A cover catch on a busway unit's end wall needs a pivot that stays free after a 4 mm rivet has been set through it. The catch is a plate 2.28 mm thick with a 7.3 mm bore, its near face 5.48 mm from the wall's inner face, and a washer of 9 mm outside diameter lies under the rivet's head beyond it. It swings 12 degrees by hand and passes on up to 156 N, parallel to the wall, when someone pulls at the cover; the rooms are dry and the yearly need is 3,000.

The rivet has to clamp something solid, or it would pinch the catch. A stepped bush takes that clamping: its neck is 0.3 mm longer than the catch is thick, so the plate keeps that play between collar and washer however hard the rivet is set.

The neck is 7 mm in diameter, 0.3 mm under the catch's bore, and leaves a 1.4 mm wall round the 4.2 mm rivet hole. At 156 N the catch bears on it with 156 / (7 x 2.28) = 10 MPa.

The collar is 5.38 mm long, which brings the catch to its distance from the wall. It is 15 mm across because the load acts 6.6 mm off the wall and tries to tip the bush: 156 x 6.6 / 7.5 = 137 N in the rivet. A plain 7 mm bush would more than double that.

Every surface is round about one axis, so it is turned, drilled and parted off from free-cutting steel bar in one setting.

The part in OpenSCAD (millimetres):

```openscad
// Catch bush.

$fn = 96;

SHEET = 1.52;
MEDIUM = 2.28;
RIVET_HOLE = 4.2;
COLLAR = 15;
CATCH_Y = 7;
BUSH_NECK = 7;
BUSH_COLLAR = CATCH_Y - SHEET - 0.1;
BUSH_LENGTH = CATCH_Y - SHEET + MEDIUM + 0.2;
eps = 0.01;

module bush() {
    difference() {
        union() {
            cylinder(d = COLLAR, h = BUSH_COLLAR);
            cylinder(d = BUSH_NECK, h = BUSH_LENGTH);
        }
        translate([0, 0, -eps])
            cylinder(d = RIVET_HOLE, h = BUSH_LENGTH + 2 * eps);
    }
}

bush();
```
